Three shafts turn one inside another in a robot's forearm. The one wanted lies in the middle and links a belt pulley to a pinion shaft 318 mm long.

All lengths are forward from the rear face of its ball bearing.

- Bearing 15 × 24 × 5 mm, at 0 to 5 mm, against a stop.
- Pulley with a slit clamp hub of 15 mm bore, from −20.5 mm to 0.
- Pinion shaft with a bore of 15 mm, 15.5 mm deep, beginning at 312.5 mm. The joint must be permanent and free of play. The pinion shaft's own bearing follows at 366 mm.
- Around it: a tube of 17 mm bore, from 6.5 to 303.5 mm.
- Through it: a shaft of 8.8 mm.
- It may touch neither, at up to 5,200 rpm and 1.8 N m, reversing.
- Yearly need: 800. Dry surroundings.

The risk here is whirling, because only 1.1 mm of diameter is free inside the outer tube. So the shaft should be as large as that tube allows, and light. Drawn C45 tube of 15.875 × 11 mm leaves 0.56 mm of radial gap outside and 1.1 mm inside.

Between bearings about 0.37 m apart, its first whirling speed is near 1.57 × √(504 / (0.81 × 0.37⁴)) = 290 Hz, or 17,000 rpm. That is over three times the working speed.

Only the ends are turned. The rear seat is 15 mm for 26 mm, shared by the pulley, the bearing and a steel ring of 15 × 17 × 0.5 mm. The untouched tube alone would be a poor stop for the bearing: its step is only 0.44 mm high, where this bearing asks for 1 mm; the rounded corner of its bore alone may take up 0.6 mm. So the ring lies between step and bearing, and makes the stop 1 mm high; it stays 1 mm clear of the outer tube's end. It is a separate piece, slipped on before the bearing, and the model below shows the shaft without it. The front end is 15.03 mm over 15 mm of length, and is pressed into the pinion shaft with 0.03 mm of interference. That joint has no play when the drive reverses, and needs no pin through two thin walls. Torsion at the rear seat is only 1,800 / 471 = 3.8 MPa.

The model, in CadQuery:

```python
"""Middle shaft; z runs forward along it, and the rear face of its ball bearing lies at z = -37.5."""

import cadquery as cq

TIGHT = 0.02
HUB_X = -58
MIDDLE_BEARING_X = -37.5
PULLEY_5_BORE = 15
SHAFT_JOINT_X = (275, 290)
SHAFT_JOINT_D = 15
BACKING_RING_T = 0.5  # a separate steel ring, 15 x 17, backs the bearing, for which the tube's own step is too low
STEP_X = MIDDLE_BEARING_X + 5 + BACKING_RING_T

result = (
    cq.Workplane("XY", origin=(0, 0, HUB_X))
    .circle(PULLEY_5_BORE / 2)
    .extrude(STEP_X - HUB_X)
    .faces(">Z")
    .workplane()
    .circle(15.875 / 2)
    .extrude(SHAFT_JOINT_X[0] - STEP_X)
    .faces(">Z")
    .workplane()
    .circle((SHAFT_JOINT_D + 1.5 * TIGHT) / 2)
    .extrude(SHAFT_JOINT_X[1] - SHAFT_JOINT_X[0])
    .faces("<Z or >Z")
    .edges()
    .chamfer(0.3)
    .faces(">Z")
    .workplane()
    .hole(11)
)
```
